The dust bin's ABS lid forms part of a robot vacuum cleaner's white top face. This visible panel covers the front part of that lid. Datum: the robot's centre on the floor, x forward, z up.

- It rests on the lid's wall, whose top is at z 76.5. The wall's outline is a U: straight sides at y ±84.2, a front at x 36.7, and a half circle of radius 84.2 about x −30 at the rear. The wall is about 1.9 mm thick.
- Lid ribs also end at z 76.5: across at x −76.5, −36 and 0, and along the centreline.
- For ultrasonic welding the lid is moulded with an energy director along the middle of its wall, up to z 77, which melts down. It is left out for 6 mm at each handle pin.
- The handle's two 3 mm pins lie in the wall at x −18.3, one on each side, in seats open at the top; the pins reach up to z 76.4. This panel keeps them in. Lifting the bin out by its handle takes up to about 20 N.
- Neighbouring surfaces are at z 78.5. Their edges are at x 37.3 in front, at y ±84.8 beside it (±84.4 ahead of x −11), and at x −76.8 behind.
- Gaps to all neighbours should look narrow.
- It must find its place on the lid without a fixture and hold for good.
- It is touched and wiped by hand; 60,000 a year.

Appearance and narrow gaps settle most of this panel. It is injection moulded in white ABS, which takes a good surface and welds to a lid of the same plastic.

The plate is 2 mm thick, from z 76.5 to 78.5, so it lies flush with its neighbours. It follows the lid's wall in front and at the sides and ends at x −76.2, which leaves gaps of 0.6 mm, or 0.2 mm at the sides ahead of x −11. A 0.2 mm chamfer breaks the upper edge.

Short ribs underneath do the locating. They are 1.1 mm thick and 1.5 mm deep, stand about 0.2 mm inside the lid's wall, and sit near the front corners and the rear ends of the sides. There they fix the panel in both directions and against turning while it is welded. Between them the underside is plain, so the panel rests on the wall and ribs and closes the seats of the handle's pins. Each pin presses up with about 10 N where the weld is interrupted for 6 mm. Taken as a beam of that span, 2.1 mm wide and 2 mm thick, the panel's edge bears 10 × 6 / 4 = 15 N·mm, or about 11 MPa, against some 40 MPa for ABS.

The part in CadQuery (millimetres):

```python
"""Lid panel."""

import math

import cadquery as cq

WALL = 2.0
RIB_DRAFT = 0.55
PLAY = 0.3
TOP_Z = 78.5
PANEL_Z = 76.5
SEAM_X = 37
SEAM = 0.6
U_X = -30
U_IN = 84.5
LID_SEAM_X = -76.5
RIB_T = 1.1
RIB_H = 1.5


def on_bow(r, x, side=1):
    """The point at x on the half circle of the lid's outline."""
    return (x, side * math.sqrt(r**2 - (x - U_X) ** 2))


def locating_ribs():  # they stand inside the lid's wall and place a panel for welding
    inset = SEAM / 2 + WALL + PLAY / 2
    r_out = U_IN - inset
    r_in = r_out - RIB_T
    front = SEAM_X - inset
    x0, x1 = LID_SEAM_X + 3, -58
    xm = (x0 + x1) / 2
    side_x0, side_x1 = 20, SEAM_X - 5
    front_y0, front_y1 = 65, U_IN - 5
    ribs = (
        cq.Workplane("XY", origin=(0, 0, PANEL_Z))
        .moveTo(*on_bow(r_in, x0))
        .threePointArc(on_bow(r_in, xm), on_bow(r_in, x1))
        .lineTo(*on_bow(r_out, x1))
        .threePointArc(on_bow(r_out, xm), on_bow(r_out, x0))
        .close()
        .moveTo((side_x0 + side_x1) / 2, r_out - RIB_T / 2)
        .rect(side_x1 - side_x0, RIB_T)
        .moveTo(front - RIB_T / 2, (front_y0 + front_y1) / 2)
        .rect(RIB_T, front_y1 - front_y0)
        .extrude(-RIB_H, taper=RIB_DRAFT)
    )
    return ribs.union(ribs.mirror("XZ"))


def make_lid_panel():
    r = U_IN - SEAM / 2
    front = SEAM_X - SEAM / 2
    back = LID_SEAM_X + SEAM / 2
    xm = (U_X + back) / 2
    panel = (
        cq.Workplane("XY", origin=(0, 0, PANEL_Z))
        .moveTo(front, -r)
        .lineTo(front, r)
        .lineTo(U_X, r)
        .threePointArc(on_bow(r, xm), on_bow(r, back))
        .lineTo(*on_bow(r, back, -1))
        .threePointArc(on_bow(r, xm, -1), (U_X, -r))
        .close()
        .extrude(TOP_Z - PANEL_Z)
        .faces(">Z")
        .chamfer(0.2)
    )
    return panel.union(locating_ribs())


result = make_lid_panel()
```
